When a robot's arm is jogged past its range, this part meets the end stop for it, with a rubber buffer (36 mm across, M8 stud) on each of two opposite sides. It bolts under a flat face with two M12 screws 34 mm apart, on a line square to the buffers' push; the next moving link passes 42 mm below that face. The drive can press one buffer with 52 kN, and it takes 800 pieces a year to equip both joints of every arm.

A plain rectangle is enough, so I saw it from C45 flat bar: 60 × 50 × 38. The buffer sets the height. Its 36 mm face needs a 38 mm side, and that leaves 4 to the link that passes below. The screws' heads are sunk 14 for the same reason, with 24 of steel under them.

At 52 kN friction under two M12 screws will not hold. The block then slides through its hole play and the screws work in shear, 26 kN each on a core of about 76 mm², or 340 MPa. Class 10.9 should not break at that, but with the pull of tightening added it may yield, so after a hard hit the screws should be changed. The M8 holes are tapped 14 deep from both sides at mid-height, between the screws, with 6 mm of steel left to each screw hole.

The part in CadQuery (millimetres):

```python
"""Stop block."""

import cadquery as cq

block_size = (60, 50, 38)
block_spots = [(-17, 0), (17, 0)]
tap_d, tap_pitch = 8, 1.25

block = (
    cq.Workplane("XY")
    .box(*block_size, centered=(True, True, False))
    .translate((0, 0, -block_size[2]))
    .faces("<Z")
    .workplane(origin=(0, 0, 0))
    .pushPoints(block_spots)
    .cboreHole(13.5, 20, block_size[2] - 24)
)

# Buffer taps: threaded to 11 from the middle, core drilled to 6
for side in (">Y", "<Y"):
    block = (
        block.faces(side)
        .workplane(origin=(0, 0, -block_size[2] / 2))
        .cboreHole(tap_d - tap_pitch, tap_d, block_size[1] / 2 - 11, depth=block_size[1] / 2 - 6)
    )

result = block
```
